When a stone jams in the rubber track of a dredging crawler, its front wheel recoils against a coil spring. This part ends that recoil before the spring is overloaded.

- Datum: the spring's axis. An M20 rod runs along it through the part.
- The spring is 48 mm inside.
- Its two end seats each have a spigot, 47 across and 10 long, reaching into the spring. As fitted, the spigots' faces are 135 apart.
- The front seat must be stopped after 15 mm of travel.
- A jam presses with 17.5 kN, of which the spring holds 13.4 at that point. The part should survive the whole 17.5.
- It must stay with the rear seat and not rattle.
- Wet, muddy surroundings; 80 pieces a year.

A gap of 135 less 15 of travel sets the length at 120. A plain tube round the rod does the job, so it is sawn from S235 tube, 30 outside and 22 inside, and welded to the rear seat's spigot. No machining is needed beyond the saw cut.

The bore clears the M20 rod by 1 mm all round, and the outside stays 9 mm from the spring's coils, so neither rubs. The section is π/4 × (30² − 22²) = 327 mm². It carries its usual 4.1 kN with 13 MPa and the full 17.5 kN with 54 MPa, well under the 235 at which the steel yields. At four diameters long it will not buckle.

The part in OpenSCAD (millimetres):

```openscad
// Stop tube.
// Welded to the spring's rear seat; the front seat meets it at full recoil, while the idler is still 4.5 from the rod's head.

$fn = 96;

RECOIL = 15;  // to the stop tube in the spring, at any take-up; it frees 30 of belt, and it takes 41 to lift the belt over the teeth
SPRING_FITTED = 155;
SEAT_SPIGOT = 10;
STOP_D = 30;
STOP_WALL = 4;
STOP_L = SPRING_FITTED - 2 * SEAT_SPIGOT - RECOIL;

eps = 0.01;

module ring(bore, outside, width) {
    difference() {
        cylinder(d = outside, h = width);
        translate([0, 0, -eps])
            cylinder(d = bore, h = width + 2 * eps);
    }
}

module stop_tube() {
    ring(STOP_D - 2 * STOP_WALL, STOP_D, STOP_L);
}

stop_tube();
```
